A plastic sheet is gripped along its edge between hinged jaws below and this fixed face above. It travels in and out of an oven on a steel car, so low weight counts. Distances are from the inner edge, and from the middle of the length.

- Sheet opening: 2,170 mm long. The frame reaches 235 mm further at each end.
- Below it, from 195 to 235 mm, runs a bar fixed by M8 screws at ±225 and ±1,125 mm.
- Car: M12 fixings 215 mm out, at 0 and ±1,250 mm, and a like row for the frame's opposite side, 2,000 mm away. The outer two have 18 mm sleeves, round which the frame may slide; it can be 130 K hotter than the car.
- Five clamps, 450 mm apart: each presses up 0.8 kN at 8 mm, and its pivot pulls down 0.8 kN at 56 mm and inward 1.2 kN, 16 mm below the face.
- 24 a year.

It has to be flat, light and stiff enough across its width. It is laser-cut from 8 mm aluminium 6061-T6, 2,640 x 235 mm: about 13 kg, where steel would be 39.

Each clamp bends it with 0.8 x 48 + 1.2 x 20 = 62 N m, taken over its 450 mm share of the length. That is about 13 MPa, so oven heat can take much of the alloy's strength and still leave enough.

Growth decides the holes. The middle one locates the frame along its length. Over 1,250 mm, aluminium 130 K hotter than the car grows 3.7 mm, and over the 1,000 mm from the frame's middle to this row of fixings 3.0 mm. Outer holes of 24 mm, set 1 mm toward the frame's middle in both directions, would jam: hot, they would stand 2.7 and 2.0 mm off the 18 mm sleeves' middle, 3.4 mm in all, and the gap is 3 mm. So the outer holes are 26 mm, and set 1.5 mm toward the frame's middle in both directions. They then stand 2.1 mm off when cold and 2.7 mm when hot, in a gap of 4 mm; the rest is for play and for the car's own warmth. A middle hole of 13.5 mm would jam as well: it leaves the M12 screw 0.75 mm each way, and there too the frame grows 3.0 mm across. So it is a slot, 18.5 mm wide and 26 mm long across the plate, set 1.5 mm toward the frame's middle. Its screw needs an 18 mm sleeve and a 35 mm washer, like the outer two; the car's designer is asked to add them. The slot then stands 1.5 mm off to one side when cold and 1.5 mm to the other when hot, in a gap of 4 mm. Four 9 mm holes take the bar's screws. The bar's designer is asked for 26 mm holes under the slot and under both outer holes, on the same centres.

The model below has all seven holes; a bare plate could be fixed to neither car nor bar. They are 9 mm at ±225 and ±1,125 mm, all 215 mm out, and the slot at 0 and 26 mm at ±1,248.5 mm, all 213.5 mm out.

The model, in CadQuery:

```python
"""Long clamp base. The origin is the plate's centre, 117.5 mm from the inner edge; X runs along it, Y outward and Z down."""

import cadquery as cq

OPENING = (1085, 785)  # half sizes, for a mould of 2134 x 1524; each size of sheet has its own frame, hung on the car's six M12 fixings
CLAMP_BAR, CLAMP_DEPTH, BASE_T = (40, 90), 195, 8
FRAME_HOLE, FRAME_HOLE_IN = 26, 1.5  # round each outer 18 mm sleeve; cold, it stands so far toward the frame's middle each way
FRAME_SLOT_W = 18.5  # round the middle sleeve, which locates the frame along its length

CLAMP_OUT = CLAMP_DEPTH + CLAMP_BAR[0]
thickness = BASE_T
outline = (2 * (OPENING[0] + CLAMP_OUT), CLAMP_OUT)
radius = 2
SCREW_Y = (CLAMP_OUT - CLAMP_BAR[0]) / 2  # over the bar's middle, 215 mm from the inner edge

result = (
    cq.Workplane("XY")
    .box(*outline, thickness)
    .edges("|Z")
    .fillet(radius)
    .faces(">Z")
    .workplane(origin=(0, 0, 0))
    .pushPoints([(x, SCREW_Y) for x in (-1125, -225, 225, 1125)])
    .hole(9)  # for the bar's M8 screws
    .pushPoints([(s * (1250 - FRAME_HOLE_IN), SCREW_Y - FRAME_HOLE_IN) for s in (-1, 1)])
    .hole(FRAME_HOLE)  # for the car's outer fixings
    .pushPoints([(0, SCREW_Y - FRAME_HOLE_IN)])
    .slot2D(FRAME_HOLE, FRAME_SLOT_W, 90)
    .cutThruAll()  # for the car's middle fixing; long across the plate
)
```
